- This gear drives the input pinion of a robot's last wrist axis.
- It takes its motion from a wheel with 30 teeth, module 1, 20°, 10 mm wide, on a parallel shaft 30 mm away. Ratio 1:1.
- It sits on a 12 mm journal with a 4 x 4 x 14 mm key.
- On one side lies an angular contact bearing, 12 x 32 x 10 mm, whose inner ring it must press without touching the rest. On the other side an M12x1 lock nut, 18 mm across flats, clamps the stack with 12 kN.
- From nut to bearing there are 20 mm to fill. The mating teeth lie in the half next to the nut.
- Peak 3.1 N m, reversing, up to 4,800 rpm, in grease.
- 60 a year.

Besides transmitting torque, this gear is a spacer in a clamped bearing stack, so its end faces matter as much as its teeth.

The ratio and centre distance give 30 teeth, 10 mm wide at the nut's end. A 21 mm hub fills the rest of the 20 mm. Its last millimetre is reduced to 17.5 mm, so that it bears on the bearing's inner ring only. There 12 kN presses on about 103 mm², or 117 MPa, which hardened steel takes easily.

At the teeth 3.1 N m / 0.015 m gives 207 N, about 58 MPa at the root. Wear decides the material: 16MnCr5, turned, hobbed and case hardened, then ground in the bore so that the teeth run true on the journal, and on both end faces, square to the bore, so that the nut's clamping neither bends the journal nor tilts the bearing's inner ring.

The keyway goes right through the 20 mm, as a broach needs. The clamping nut holds the gear endways, so no set screw is needed.

CAD program (FreeCAD, mm):

```python
"""J6 wheel."""

import math
import FreeCAD as App
import Part
from FreeCAD import Vector

LEAD = 0.5


def polar(r, angle):
    return Vector(r * math.cos(math.radians(angle)), r * math.sin(math.radians(angle)), 0)


def spaced(count, first=0):
    return [first + 360 * k / count for k in range(count)]


PINION_BEARING = (12, 32, 10)
SPUR_WHEEL = (1, 30, 10)  # module, teeth, width
PINION_KEY = (4, 4, 2.5)  # DIN 6885 A: width, height, sunk
J6_WHEEL_BLANK = ((21, 9), (17.5, 1))  # steps along z above the teeth: (diameter, length)


def teeth(module, count, backlash=0.08):
    """The face of a 20 degree involute spur gear, a tooth on +x."""
    pitch = module * count / 2
    base, root, tip = pitch * math.cos(math.radians(20)), pitch - 1.25 * module, pitch + module

    def unrolled(r):
        angle = math.acos(min(base / r, 1))
        return math.tan(angle) - angle

    def half(r):
        return math.degrees((math.pi * module / 2 - backlash) / (2 * pitch) + unrolled(pitch) - unrolled(r))

    edges = []
    for a in spaced(count):
        up, down = ([polar(r, a + side * half(r)) for r in (root, pitch, tip)] for side in (-1, 1))
        edges += [
            Part.Arc(*up).toShape(),
            Part.LineSegment(up[2], down[2]).toShape(),
            Part.Arc(*down[::-1]).toShape(),
            Part.LineSegment(down[0], polar(root, a + 360 / count - half(root))).toShape(),
        ]
    return Part.Face(Part.Wire(edges))


def keyway_top(d, height, sunk):
    return d / 2 + height - sunk + 0.2


module, count, width = SPUR_WHEEL
(hub_d, hub_length), (collar_d, collar_length) = J6_WHEEL_BLANK
shoulder = width + hub_length
length = shoulder + collar_length

# toothed rim and hub
wheel = teeth(module, count).extrude(Vector(0, 0, width))
hub = Part.makeCylinder(hub_d / 2, shoulder - LEAD)
hub_chamfer = Part.makeCone(hub_d / 2, hub_d / 2 - LEAD, LEAD, Vector(0, 0, shoulder - LEAD))
collar = Part.makeCylinder(collar_d / 2, length)
wheel = wheel.multiFuse([hub, hub_chamfer, collar]).removeSplitter()

# bore, chamfered at both ends
bore_r = PINION_BEARING[0] / 2
bore = Part.makeCylinder(bore_r, length)
bottom_chamfer = Part.makeCone(bore_r + LEAD, bore_r, LEAD)
top_chamfer = Part.makeCone(bore_r, bore_r + LEAD, LEAD, Vector(0, 0, length - LEAD))
wheel = wheel.cut(bore.multiFuse([bottom_chamfer, top_chamfer]))

# keyway
key_width, key_height, key_sunk = PINION_KEY
keyway = Part.makeBox(keyway_top(2 * bore_r, key_height, key_sunk), key_width, length, Vector(0, -key_width / 2, 0))
wheel = wheel.cut(keyway)

result = wheel.removeSplitter()
Part.show(result)
```
